- Fixed axle for the middle gear of three in a robot's elbow gear case.
- Datum: inner face of the case's floor; heights in mm above it.
- Floor: aluminium, 12 thick, with a 10 H7 hole right through.
- The gear brings two ball bearings, 10 x 22 x 6, stacked from 6.3 to 18.3. Their inner rings are 13.8 across and must be clamped; nothing may rub on the outer rings.
- The case's lid is at 26.
- Worst load: both neighbouring gears push the same way, 410 N in all, at 13.6.
- It runs in grease, and the hole must not leak.
- Yearly need: 1,500.

The axle stands out of the floor on one side only, so its root carries the load. There 410 N on 13.6 mm makes 5.6 N m, and a 10 mm pin sees 57 MPa. Tempered 42CrMo4 bears that easily and takes a strong small thread.

The pin is turned in steps. The lower 11 mm are 10.04 mm across and press into the floor, which holds the pin and closes the hole. A 13.5 mm collar rests on the floor and sets the bearings' height at 6.3 mm. It is a little smaller than their inner rings, so it can't touch the outer ones.

The pin ends at 18 mm, 0.3 mm below the upper bearing's top face. A washer on an M4 screw therefore clamps the bearings and not the pin. The M4 thread is 9 mm deep, and washer and screw head fit under the lid.

CAD program (CadQuery, mm):

```python
"""Idler pin; z runs from the outer face of the case's floor, so the inner face, the brief's datum, is at z = 12."""

import math
import cadquery as cq

LEAD = 0.5
TIGHT = 0.02  # half the pin's interference in the floor
PITCH = 0.7
REACH = 30  # small motor, ordered with a small pilot and a long shaft
POINT = math.tan(math.radians(20))  # cone of a 140 degree drill

START = 1
CASE_FLOOR = 12
GEAR_END = REACH + 0.3
IDLER_SEAT = GEAR_END - 12

# every outside corner chamfered
pin = (
    cq.Workplane("XY", origin=(0, 0, START))
    .circle(10 / 2 + TIGHT)
    .extrude(CASE_FLOOR - START)
    .faces(">Z")
    .workplane()
    .circle(13.5 / 2)
    .extrude(IDLER_SEAT - CASE_FLOOR)
    .faces(">Z")
    .workplane()
    .circle(10 / 2)
    .extrude(REACH - IDLER_SEAT)
)
pin = pin.edges(cq.selectors.RadiusNthSelector(-1)).chamfer(LEAD)
pin = pin.faces("<Z or >Z").edges().chamfer(LEAD)

# M4 thread in the end, 9 deep
TAP_D, TAP_DEPTH = 4, 9
DRILL_D = round(TAP_D - PITCH + 0.01, 1)
DRILL_DEPTH = TAP_DEPTH + 2 * PITCH
tapped_hole = (
    cq.Workplane("XZ", origin=(0, 0, REACH))
    .polyline([
        (0, 0),
        (TAP_D / 2, 0),
        (TAP_D / 2, -TAP_DEPTH),
        (DRILL_D / 2, -TAP_DEPTH),
        (DRILL_D / 2, -DRILL_DEPTH),
        (0, -DRILL_DEPTH - POINT * DRILL_D / 2),
    ])
    .close()
    .revolve(360, (0, 0, 0), (0, 1, 0))
)

result = pin.cut(tapped_hole)
```
